Belt pulley for a conveyor's gear motor, 12 a year.

It drives a roller through an elastic belt with two ribs of profile PJ (ISO 9982). The roller's belt groove is 43 mm in diameter, and the roller must turn as fast as the motor, 153 rpm. Measured from the motor's face, the belt's middle runs at 25 mm. The shaft is 12 mm thick and 60 mm long, with a 4 x 4 x 20 key to DIN 6885 centred at 31 mm. A square guard tube, 84 mm inside and 60 mm deep, encloses everything.

Peak torque is 8 N m, with frequent starts in one direction. The pulley must not creep along the shaft, and a fitter should be able to take it off with a hex key.

Equal speeds ask for equal diameters, so the pulley is 43 mm like the roller's groove. Two vee grooves, 2.34 mm apart and 40° wide, take the belt's ribs. At 8 N m the belt pulls 8 / 0.0215 = 372 N.

Everything except the keyway and one screw hole is round, so it is turned from 6061-T6 bar. Aluminium is strong enough at the key: 8 N m at 6 mm radius is 1330 N, on about 1.5 x 16 mm of key side, or 56 MPa.

The rim is 20 mm wide with the grooves in its middle. Beside it a hub, 28 mm across and 12 mm long, gives room for an M5 set screw clear of the belt. The screw presses on the shaft opposite the key and stops any creep. With the grooves at 25 mm, the pulley reaches from 15 to 47 mm. That covers the whole key and stays inside the guard.

CAD program (CadQuery, mm):

```python
"""Motor pulley. z = 0 is the belt's middle, 25 from the motor's face; the hub is on the +z side, away from the motor."""

import math
import cadquery as cq

GROOVE_D = 43
PULLEY_W, PULLEY_HUB, PULLEY_KEY = 20, (28, 12), (4, 4, 20, 2.5)  # DIN 6885
RIB_PITCH, RIB_ANGLE, RIB_DEPTH, RIB_FLOOR = 2.34, 40, 2.1, 0.5  # grooves for profile PJ, ISO 9982
SIDES = (-1, 1)


def both(*values):
    return [side * value for value in values for side in SIDES]


def mirrored(half):
    """The corners of one half, then their mirror images in reverse order."""
    return half + [(-u, v) for u, v in half[::-1] if u]


def keyway_top(size, d):
    return d / 2 + size[1] - size[3] + 0.3


def keyway(size, d):
    """The keyway through a hub along z, to subtract."""
    return cq.Workplane("XY").box(keyway_top(size, d), size[0], 1000, centered=(False, True, True))


def turned(profile):
    """A body of revolution about z from the corners (radius, z) of its half section."""
    return cq.Workplane("XZ").polyline(profile).close().revolve(360, (0, 0), (0, 1))


def motor_pulley_profile():
    r, end = GROOVE_D / 2, PULLEY_W / 2 + PULLEY_HUB[1]
    mouth = RIB_FLOOR / 2 + RIB_DEPTH * math.tan(math.radians(RIB_ANGLE / 2))
    vees = [(r - depth, z + u) for z in both(RIB_PITCH / 2) for u, depth in mirrored([(-mouth, 0), (-RIB_FLOOR / 2, RIB_DEPTH)])]
    return [(6, -PULLEY_W / 2), (r, -PULLEY_W / 2), *vees, (r, PULLEY_W / 2), (PULLEY_HUB[0] / 2, PULLEY_W / 2), (PULLEY_HUB[0] / 2, end), (6, end)]


hole = (
    cq.Workplane("YZ", origin=(0, 0, (PULLEY_W + PULLEY_HUB[1]) / 2))
    .circle(5 / 2)
    .extrude(-PULLEY_HUB[0])
)

result = turned(motor_pulley_profile()).cut(keyway(PULLEY_KEY, 12)).cut(hole)
```
